- Carries a probe sphere out from a satellite's hinge. Four a year.
- Datum: the hinge axis, with x along the hinge's socket and z up, square to the axis.
- Root socket: bore 15.5, from x = 16 to 38, with a 3 mm cross pin parallel to the hinge axis at x = 29.
- Tip socket: bore 15.3, 14 deep. Its floor is at x = 667, z = -181, and its axis points 38° below x.
- Both sockets are glued.
- Sphere's centre: x = 759, z = -252. Someone may push there with 15 N in any direction.
- Clamped collars with 15.1 bores sit on the straight parts.
- A 3 mm cable is laced along the whole length.
- Keep it light.

Produced backward, the tip socket's axis meets x at 436, so one bend of 38° there joins the two, and both ends stay straight for sockets and collars. The sockets call for a tube 15 across; I take a 1 mm wall.

The bend has a radius of 45, three diameters. Its outer side stretches by 7.5 / 45 = 17%, more than 6061 bears once it is hardened. So the tube is bent soft over a mandrel and aged to T6 afterwards.

Lacing holes of 3 mm go across both legs every 27 mm, and keep clear of the bend. The first, at x = 45, is the weak spot: a sideways push gives 15 × 714 = 10.7 N m, on a section that the holes cut to about 105 mm³, so 102 MPa. T6 yields near 275. The pin's hole is 3.2, a little loose, since glue fills the joint. All holes are drilled in a jig after ageing.

CAD program (CadQuery, mm):

```python
"""Upper boom."""

import math
import cadquery as cq

SOCKET_FROM = 16
CROSS_PIN_AT = 29
TUBE_D, TUBE_WALL, TUBE_BEND_R = 15, 1, 45
LACING_D = 3
UPPER_LACING = (45, 27)
LACING_END = 30
UPPER_LEGS = (436, 410)
UPPER_KNEES = (38,)
SPHERE_R = 40
STEM_D = 10
STEM_L = 46
SPHERE_NECK = math.sqrt(SPHERE_R**2 - (STEM_D / 2 + 1) ** 2)
FITTING_L = 45
FITTING_SOCKET = 14
FITTING_AT = -SPHERE_NECK - STEM_L - FITTING_L

first_leg, last_leg = UPPER_LEGS
knee = math.radians(UPPER_KNEES[0])


def on_last_leg(x):
    """The point (x, z) at a distance x past the knee."""
    return (first_leg + x * math.cos(knee), -x * math.sin(knee))


bend = TUBE_BEND_R * math.tan(knee / 2)
path = (
    cq.Workplane("XZ")
    .moveTo(SOCKET_FROM, 0)
    .lineTo(first_leg - bend, 0)
    .tangentArcPoint(on_last_leg(bend), relative=False)
    .lineTo(*on_last_leg(last_leg + FITTING_AT + FITTING_SOCKET))
    .wire()
)
tube = (
    cq.Workplane("YZ", origin=(SOCKET_FROM, 0, 0))
    .circle(TUBE_D / 2)
    .circle(TUBE_D / 2 - TUBE_WALL)
    .sweep(path)
)

cross_pin = cq.Workplane("XZ").center(CROSS_PIN_AT, 0).circle(3.2 / 2).extrude(TUBE_D, both=True)

first, step = UPPER_LACING
free = int(last_leg + FITTING_AT)
places = [(x, 0) for x in range(first, first_leg - LACING_END, step)]
places += [on_last_leg(x) for x in range(first, free - LACING_END, step)]
lacing = cq.Workplane("XZ").pushPoints(places).circle(LACING_D / 2).extrude(TUBE_D, both=True)

result = tube.cut(cross_pin).cut(lacing)
```
